Two of these links, one on each side, make a prosthetic finger's outer joint follow its knuckle. Each connects two pins with 2.5 mm shoulders and 3.1 mm countersunk heads, whose centres are 50.3 mm apart. The space beside the finger's tube is 1.5 mm wide. With the finger open, a 4 mm bush lies near the front end, 45 mm along and 3.6 mm from the line between the pins, toward the back of the finger. With the finger closed, the knuckle's 4 mm bush lies near the rear end, 5.4 mm along and 3.7 mm from that line, on the finger's palm side. A knock on the fingertip pulls or pushes each link with up to 240 N, and the link should soften it a little. It works under a rubber sleeve, with some sweat; 800 are needed a year, for either side of the finger.

The link must push as well as pull, in a 1.5 mm gap. It is laser-cut from 1.2 mm stainless spring steel 301. As a pin-ended column, a 1 mm sheet would buckle sideways at about 170 N; 1.2 mm reaches 300 N.

The blade is 2.8 mm wide, which keeps it about 0.4 mm off the front bush and 0.3 mm off the knuckle's. Its middle is bowed by 2.8 mm, toward the back of the finger. Under 240 N the stress is 240 × 2.8 / 1.57 + 240 / 3.36, about 500 MPa, against a yield near 1,000. The bow gives roughly 0.1 mm, several times what a straight blade would.

The eyes are 5 mm across with reamed 2.55 mm bores. Both faces are countersunk for the 3.1 mm heads, so one piece fits either side and the heads sink in almost flush.

CAD program (FreeCAD, mm):

```python
"""Strut. x runs from the rear pin to the front one, y toward the back of the finger."""

import FreeCAD as App
import Part
from FreeCAD import Vector

RUN = 0.05
STRUT_L = 50.3
STRUT_T, STRUT_W, STRUT_EYE = 1.2, 2.8, 2.5
STRUT_WAVE, STRUT_BEND_R = [(10, 0), (17, 2.8), (35, 2.8), (42, -0.4)], 6  # under the sleeve
PIN_SHOULDER, PIN_HEAD = 2.5, 3.1  # shoulder rivets, their heads sunk into the struts
STRUT_BORE = PIN_SHOULDER + RUN
Z = Vector(0, 0, 1)


def countersink(head, hole):
    """A 90 degree countersink under z = 0."""
    depth = (head - hole) / 2
    return Part.makeCone(hole / 2, head / 2, depth, Vector(0, 0, -depth))


def strut_side(shift):
    """The edges along the strut, shifted to the left of its middle line."""
    points = [Vector(x, y, 0) for x, y in [(0, 0), *STRUT_WAVE, (STRUT_L, 0)]]
    normals = [Z.cross(b - a).normalize() for a, b in zip(points, points[1:])]
    edges = []
    start = points[0] + normals[0] * shift
    for corner, n1, n2 in zip(points[1:-1], normals, normals[1:]):
        turn = 1 if n1.cross(n2).z > 0 else -1  # 1 to the left
        middle = (n1 + n2).normalize()
        centre = corner + middle * (turn * STRUT_BEND_R / middle.dot(n1))
        a, b, c = [centre + n * (shift - turn * STRUT_BEND_R) for n in (n1, middle, n2)]
        edges += [Part.makeLine(start, a), Part.Arc(a, b, c).toShape()]
        start = c
    edges.append(Part.makeLine(start, points[-1] + normals[-1] * shift))
    return edges


def strut_outline():
    left, right = strut_side(STRUT_W / 2), strut_side(-STRUT_W / 2)
    rear, front = [
        Part.makeLine(left[i].Vertexes[i].Point, right[i].Vertexes[i].Point)
        for i in (0, -1)
    ]
    return Part.Face(Part.Wire(left + [front] + right[::-1] + [rear]))


# the eyes, each with its seam inside the strut
rear_eye = Part.makeCylinder(STRUT_EYE, STRUT_T)
front_eye = rear_eye.rotated(Vector(0, 0, 0), Z, 180).translated(Vector(STRUT_L, 0, 0))
part = strut_outline().extrude(Vector(0, 0, STRUT_T))
part = part.fuse(rear_eye).fuse(front_eye).removeSplitter()

# the upright edges where the eyes meet the strut
corners = []
for e in part.Edges:
    c = e.CenterOfMass
    if abs(c.z - STRUT_T / 2) < 0.01 and abs(c.y) > 0.01:
        if 0 < c.x < 3 or STRUT_L - 3 < c.x < STRUT_L:
            corners.append(e)
part = part.makeFillet(1.5, corners)

top_sink = countersink(PIN_HEAD, STRUT_BORE).translated(Vector(0, 0, STRUT_T))
bottom_sink = countersink(PIN_HEAD, STRUT_BORE).rotated(Vector(0, 0, 0), Vector(1, 0, 0), 180)
for x in (0, STRUT_L):
    part = part.cut(Part.makeCylinder(STRUT_BORE / 2, STRUT_T + 2, Vector(x, 0, -1)))
    for sink in (bottom_sink, top_sink):  # both faces, so that it fits either side
        part = part.cut(sink.translated(Vector(x, 0, 0)))

result = part
Part.show(result)
```
